The scrubbing roller of a pool robot is a tube covered from end to end with identical soft rings. Dealers replace worn ones.

- The tube is 32 mm across and 250 mm long; eighteen rings fill it.
- Each end of the tube has a fixed disc 44 mm across. A new ring must go on over it.
- The ring must grip the tube without glue.
- The tube's axis runs 30.1 mm above the pool floor. The scrubbing edge should reach about 1 mm past the floor.
- The part of the roller that bears on the floor must give way under about 2 N over the whole length, or it lifts the robot off its tracks.
- It turns at about 120 rpm on tile, concrete or liner.
- Chlorinated water, 6 to 40 °C.
- 1,080,000 a year.

At over a million a year the ring must fall out of a simple mould. It is soft TPE from a plain two-plate tool. All fins run along the axis and draw straight out, with 0.5° of draft.

Eighteen rings on 250 mm make each 13.9 mm wide. The bore is 31.2 mm, so the ring is stretched by 2.6% on the tube and grips it. Going over the 44 mm disc stretches it by 41%, which soft TPE allows.

Fourteen fins are moulded to a radius of 31 mm. On the tube the stretched ring carries them about 0.35 mm further out, so they reach 1.3 mm past the floor, 0.3 mm more than asked. Before the mould is made, `BRUSH_D` must come down from 62 to 61.4 mm, which brings the reach back to 1 mm. As drawn, the fins stand about 12.5 mm above the ring's body and thin from 1.8 mm at the foot to 1.2 mm at the tip, so that they bend rather than lift the robot. The force of a bent row is to be tested. Beyond a radius of 22.5 mm each fin is 1.2 mm shorter than the ring is wide. This leaves a slit between rows, and each row bends by itself.

The model, in CadQuery:

```python
"""Brush ring. One row of fins on a soft ring; the gaps between the rows are the slits. A worn one is cut off, and a new one stretched over the disc at the tube's end."""

import cadquery as cq

BRUSH_D = 62
BRUSH_L = 250
TUBE_D = 32
FINS = 14
FIN_ROWS = 18

wide, r, slit = BRUSH_L / FIN_ROWS, TUBE_D / 2, 1.2

ring = (
    cq.Workplane("XY")
    .circle(r + 2.5)
    .extrude(wide, taper=0.6)
    .faces(">Z")
    .workplane(origin=(0, 0, wide))
    .hole(2 * r - 0.8)  # stretched onto the tube
)

profile = (
    cq.Sketch()
    .polygon([(r + 1, -0.9), (BRUSH_D / 2, -0.6), (BRUSH_D / 2, 0.6), (r + 1, 0.9), (r + 1, -0.9)])
    .vertices(">X")
    .fillet(0.55)
)
fin = (
    cq.Workplane("XY")
    .placeSketch(profile)
    .extrude(wide, taper=0.5)
    .cut(
        cq.Workplane("XY", origin=(r + 6.5, -2, wide - slit))
        .box(BRUSH_D / 2, 4, slit + 1, centered=False)
    )
)
for k in range(FINS):
    ring = ring.union(fin.rotate((0, 0, 0), (0, 0, 1), k * 360 / FINS))

result = ring
```
